Two parallel box members of a pallet car's chassis need a tie between them, so that they cannot lean over. Their facing walls stand 960 mm apart and reach from 70 to 170 mm above the floor. Chains on top of the car drag pallets along the line of this tie and push back on the two members with 2 kN in all, 549 mm above the floor; at worst this one tie takes that alone. It stands in a dry hall, and 12 a year are needed.

The push tilts both members the same way, so the tie bends in an S, with the largest moment at its two ends. Taken about mid-height, 2 kN × 429 mm is 0.86 kN m, or 0.43 kN m at each end.

A box section 50 wide and 100 high with 3 mm walls has 21,300 mm³ and sees 20 MPa. The 100 mm height counts most: it matches the members, so the weld runs over their full depth and grips them against leaning. S235 is enough at this stress and welds easily.

The piece is a straight saw cut at 960 mm with deburred ends. Welding closes both ends, so a 6 mm hole in the lower wall, 60 mm from one end, lets the hot air out.

CAD program (OpenSCAD, mm):

```openscad
// Rear cross beam, along x. z = 0 is its mid-height, 120 mm above the floor;
// x = 0 lies 550 mm from one member's wall and 410 mm from the other's.

$fn = 96;

WALL = 3;
VENT_D = 6;
BEAM_H = 100;
BEAM_W = 60;
CROSS_W = 50;
LONG_X = [-580, 440];  // the middles of the two members, which are BEAM_W wide
EDGE_BREAK = 0.3;  // by hand, on both sawn ends
eps = 0.01;

// Bar along x whose corners, of radius r0 at x0 and r1 at x1, are centred on a w by h rectangle.
module rounded_bar(w, h, x0, x1, r0, r1) {
    hull()
        for (y = [-w / 2, w / 2], z = [-h / 2, h / 2])
            translate([x0, y, z])
                rotate([0, 90, 0])
                    cylinder(h = x1 - x0, r1 = r0, r2 = r1);
}

// Box section along x, deburred inside and out at both sawn ends.
module box_section(w, h, x0, x1, wall = WALL) {
    r = 2 * wall;
    cw = w - 2 * r;
    ch = h - 2 * r;
    flare = wall + EDGE_BREAK + eps;

    difference() {
        hull() {
            rounded_bar(cw, ch, x0, x1, r - EDGE_BREAK, r - EDGE_BREAK);
            rounded_bar(cw, ch, x0 + EDGE_BREAK, x1 - EDGE_BREAK, r, r);
        }
        rounded_bar(cw, ch, x0 - eps, x1 + eps, wall, wall);
        rounded_bar(cw, ch, x0 - eps, x0 + EDGE_BREAK, flare, wall);
        rounded_bar(cw, ch, x1 - EDGE_BREAK, x1 + eps, wall, flare);
    }
}

// Box section along x with a vent below.
module beam(w, h, x0, x1, wall = WALL) {
    difference() {
        box_section(w, h, x0, x1, wall);
        translate([x0 + 60, 0, -h / 2 - eps])
            cylinder(h = wall + 2 * eps, d = VENT_D);
    }
}

module rear_cross_beam() {
    beam(CROSS_W, BEAM_H, LONG_X[0] + BEAM_W / 2, LONG_X[1] - BEAM_W / 2);
}

rear_cross_beam();
```
